This side member of a small belt conveyor holds shaft, idler, belt support and guide in line. Datum: its inner face (x = 0), mid-length (y = 0), belt top (z = 0).
- Two 12 mm arms below at y ±165, tops at z = -48, with M6 threads at x = 6. They rise from x = 16.
- Drive shaft at y = 237.5, z = -22.85, in a 6001 bearing (28 x 8) flush with the inner face.
- Idler stub, M8, at y = -237.5, same height; adjustable by 3 mm either way.
- Belt beam against the inner face: three M5 at y 0 and ±110, z = -19.2.
- Guide on top: four M4 at x = 6, y ±62 and ±185.
- Magazines pass over it; keep 2 mm below the belts.
- Tray walls at y ±263.
- Load: 490 N, also right at an end.
- 150 a year.

Everything that must line up sits on this one piece, so I mill it from a 6061-T6 flat bar, 12 x 50 x 524 mm. The top lies 3 mm under the belts, with 2 mm bevels at both ends so that a low magazine rides over.

Its lower edge is notched 5 mm over the arms, with 1 mm free on each side. Vertical M6 screws, sunk 7 mm, pull it down there. That is the weakest section: 490 N at the end, 72 mm out, gives 35 N m and about 32 MPa.

The bearing's seat is 8 mm deep, with a 22 mm hole behind it that leaves a shoulder for the outer ring. At the other end a 17 x 9 slot lets the idler's stub move 4 mm either way to tension the belt. Outward the tray's wall stops it sooner: the belt round the idler reaches 22.85 mm beyond the stub's axis, to y = -260.35, and touches the wall after 2.65 mm. That is 0.35 mm short of the 3 mm asked, and no change to the slot mends it: before the tray is made, its wall at that end must move out by 1 mm, to y = -264. The guide's M4 threads go 12 deep into the top edge.

CAD program (CadQuery, mm):

```python
"""Right cheek. Its inner face is x = 0 and its top z = 0; it is notched over the two arms."""

import math
import cadquery as cq

LOW = 300
FORK_Y = 165
FORK_T = 12
FORK_TOP = 252
BELT_SPAN = 475
T5 = (21.85, 1, 1.2, 2.65, 1.8)  # the pulley's tip radius; the belt's back, and its tooth's depth, root and tip
SHAFT_Y = BELT_SPAN / 2
SHAFT_Z = LOW - T5[0] - T5[1]
CHEEK_T, CHEEK_L, CHEEK_H, IDLER_SLOT, HOLD_DOWN, NOTCH_W = 12, 524, 50, (17, 9), (11, 7), FORK_T + 2
CHEEK_Z, CHEEK_BEVEL = LOW - 3, 2  # a magazine that comes in low or aside passes over the cheeks
BEAM, STRIP, BEAM_SCREWS = (30, 420, 25), (4.5, 6), (-110, 0, 110)
STRIP_Z = LOW - T5[1] - T5[2] - STRIP[0]
BEAM_Z = STRIP_Z - BEAM[2] / 2
GUIDE_SCREWS = (-185, -62, 62, 185)
PITCH = {3: 0.5, 4: 0.7, 5: 0.8, 6: 1, 8: 1.25, 10: 1.5}
CLEAR = {3: 3.4, 4: 4.5, 5: 5.5, 6: 6.6, 8: 9, 10: 11}  # ISO 273 medium
BEARINGS = {"6001": (12, 28, 8), "6004": (20, 42, 12), "6802": (15, 24, 5), "6900": (10, 22, 6), "7204": (20, 47, 14)}
PRESS_FIT = 0.02
BOTH = (-1, 1)


def tapped(d, depth):
    """A blind thread down from the origin, drilled three pitches deeper."""
    core, drilled = d - PITCH[d], depth + 3 * PITCH[d]
    tip = drilled + core / 2 / math.tan(math.radians(59))
    return (
        cq.Workplane("XZ")
        .polyline([(0, 0), (d / 2, 0), (d / 2, -depth), (core / 2, -depth), (core / 2, -drilled), (0, -tip)])
        .close()
        .revolve(360, (0, 0), (0, 1))
    )


_, seat, width = BEARINGS["6001"]
axle, middle = SHAFT_Z - CHEEK_Z, CHEEK_T / 2
notch_h = FORK_TOP - CHEEK_Z + CHEEK_H

cheek = (
    cq.Workplane("YZ")
    .moveTo(0, -CHEEK_H / 2)
    .rect(CHEEK_L, CHEEK_H)
    .extrude(CHEEK_T)
    .edges("|X and >Z")
    .chamfer(CHEEK_BEVEL)
    .pushPoints([(s * FORK_Y, -CHEEK_H) for s in BOTH])
    .rect(NOTCH_W, 2 * notch_h)
    .cutBlind(CHEEK_T)
    .pushPoints([(SHAFT_Y, axle)])
    .circle((seat - PRESS_FIT) / 2)
    .cutBlind(width)
    .pushPoints([(SHAFT_Y, axle)])
    .circle((seat - 6) / 2)
    .cutBlind(CHEEK_T)
    .pushPoints([(-SHAFT_Y, axle)])
    .slot2D(*IDLER_SLOT)
    .cutBlind(CHEEK_T)
    .pushPoints([(y, BEAM_Z - CHEEK_Z) for y in BEAM_SCREWS])
    .circle(CLEAR[5] / 2)
    .cutBlind(CHEEK_T)
    .copyWorkplane(cq.Workplane("XY"))
    .pushPoints([(middle, s * FORK_Y) for s in BOTH])
    .cboreHole(CLEAR[6], *HOLD_DOWN)
)
for y in GUIDE_SCREWS:
    cheek = cheek.cut(tapped(4, 12).translate((middle, y, 0)))

result = cheek
```
